A six-pole servo rotor has two rows of magnets, and each row sits on a core of its own; ideally one part serves for both, 12,000 a year. The magnets are arcs 30 mm long with an inner radius of 15 mm, a span of 53° and edges 1.1 mm thick, glued on and then banded, and the second row must stand 10° from the first. Both cores sit end to end on a 20.02 mm shaft seat over a single straight key, 3 mm wide with its top 11.2 mm from the axis; each passes on up to 3.8 Nm at 3,000 rpm.

To get two rows from one part, I set the keyway 5° off a pole's middle. Turned end for end, the core puts its poles 5° to the other side, and the rows stand 10° apart on one straight key.

The rotor turns with the field, so its flux hardly changes and solid iron will do. Pressing and sintering gives ribs, lip and keyway without cutting. Only the 20 mm bore is ground, for a shrink fit of 0.02 mm.

Six ribs, 1.5 mm wide and 0.8 high, stand in the 7° gaps between the magnets and space them while the glue sets. A lip 32 mm across at the outer end stops them lengthwise; at 1 mm high it stays below their edges. The keyway reaches 11.4 mm from the axis, which clears the key by 0.2 and leaves 3.6 mm of wall.

CAD program (OpenSCAD, mm):

```openscad
// Rotor core.

$fn = 96;
eps = 0.01;

LEAD_IN = 0.5;  // chamfer at both ends of the bore
LAMINATIONS = 120;
LAMINATION_T = 0.5;
STACK_L = LAMINATIONS * LAMINATION_T;
POLES = 6;
ROW_OFFSET = 10;
CORE_D = 30;
CORE_BORE = 20;
CORE_RIB_W = 1.5;
CORE_RIB_H = 0.8;
CORE_LIP_D = 32;
CORE_LIP_L = 1.5;
CORE_KEY = [3, 3, 36];  // DIN 6885 A 3 x 3 x 36, which clocks both cores
CORE_KEYWAY_TO = 11.4;
CORE_L = STACK_L / 2;

bore = CORE_BORE / 2;
length = CORE_L + CORE_LIP_L;

module rectangle_rounded(size, r) {
    offset(r = r)
        square([size[0] - 2 * r, size[1] - 2 * r], center = true);
}

// Ribs space the magnets. The poles stand half the rows' offset from the keyway,
// so a core turned end for end gives the other row.
module core_section() {
    circle(d = CORE_D);
    for (i = [0 : POLES - 1])
        rotate(180 / POLES + ROW_OFFSET / 2 + i * 360 / POLES)
            translate([CORE_D / 2, 0])
                rectangle_rounded([2 * CORE_RIB_H, CORE_RIB_W], 0.3);
}

module core_keyway() {
    translate([CORE_KEYWAY_TO / 2, 0])
        rectangle_rounded([CORE_KEYWAY_TO, CORE_KEY[0]], 0.2);
}

module core_bore() {
    rotate_extrude()
        polygon([
            [0, -eps],
            [bore + LEAD_IN + eps, -eps],
            [bore, LEAD_IN],
            [bore, length - LEAD_IN],
            [bore + LEAD_IN + eps, length + eps],
            [0, length + eps]
        ]);
}

difference() {
    union() {
        linear_extrude(CORE_L + eps)
            core_section();
        // a lip at the outer end stops the magnets
        translate([0, 0, CORE_L])
            cylinder(d = CORE_LIP_D, h = CORE_LIP_L);
    }
    core_bore();
    translate([0, 0, -eps])
        linear_extrude(length + 2 * eps)
            core_keyway();
}
```
